A vacuum flange, 110 mm across, slips over a bare tube of 80 mm, and a loose ring beneath it has to press a 79 x 5 O-ring up into the flange's conical seat until metal meets metal. Four M4 x 12 screws come down through the 7 mm flange on a 102 mm circle, at 60, 150, 240 and 330 degrees. The same ring must carry RF current to the tube all round, through a spring gasket coil 2.5 mm thick, on the air side of the seal. The chamber's floor lies 31.1 mm below the flange's lower face and reaches 100 °C; 200 a year.

Two jobs share one ring: its top face presses the seal, and its bore holds the RF contact. Turned 304L suits both, as it keeps a bare, conducting surface without plating. It is passivated only.

The ring is 110 mm outside, like the flange, and 6 mm thick. An 81 mm bore leaves 0.5 mm around the tube, too little for a 5 mm cord to slip through. The top face is turned last, because the O-ring bears on it.

The gasket's groove is 84 mm across, so the coil has 2 mm between groove and tube and is squeezed 20%. It is 3.2 mm wide, since a squeezed coil spreads, and leaves a 1.4 mm lip below and 1.4 mm above.

The M4 threads go right through. The screws reach 5 mm into them, so the ring can be backed off to free the seal without coming loose.

The model, in CadQuery:

```python
"""Gland ring. Drawn up to the flange, metal to metal, it presses the O-ring into the seat and onto the tube; three turns back, the ring is free.

Its groove, on the air side, holds the gasket that returns RF from flange, bellows and shaft to the tube, all round."""

import cadquery as cq

FINE_BREAK = 0.2
EDGE_BREAK = 0.4
LEAD_IN = 0.6
FLANGE_D = 110
FLANGE_CIRCLE = 102
GLAND_ANGLE = 60
GLAND_T = 6
GLAND_BORE = 81
GASKET_GROOVE_D, GASKET_GROOVE_W, GASKET_LAND = 84, 3.2, 1.4  # the squeezed coil has room to spread

groove = GASKET_LAND - GLAND_T
gasket_groove = (
    cq.Workplane("XY", origin=(0, 0, groove))
    .circle(GASKET_GROOVE_D / 2)
    .extrude(GASKET_GROOVE_W)
)

gland = (
    cq.Workplane("XY")
    .circle(FLANGE_D / 2)
    .circle(GLAND_BORE / 2)
    .extrude(-GLAND_T)
    .edges(cq.selectors.RadiusNthSelector(-1))
    .chamfer(EDGE_BREAK)
    .faces("<Z")
    .edges(cq.selectors.RadiusNthSelector(0))
    .chamfer(LEAD_IN)
    .cut(gasket_groove)
)

# the bore's edges at the top face, under the O-ring, and at both sides of the groove
gland = (
    gland.edges(cq.selectors.RadiusNthSelector(0))
    .filter(lambda e: e.Center().z > groove - FINE_BREAK)
    .chamfer(FINE_BREAK)
)

gland = (
    gland.polarArray(FLANGE_CIRCLE / 2, GLAND_ANGLE, 360, 4)
    .circle(4 / 2)
    .cutThruAll()  # M4 through
)

result = gland
```
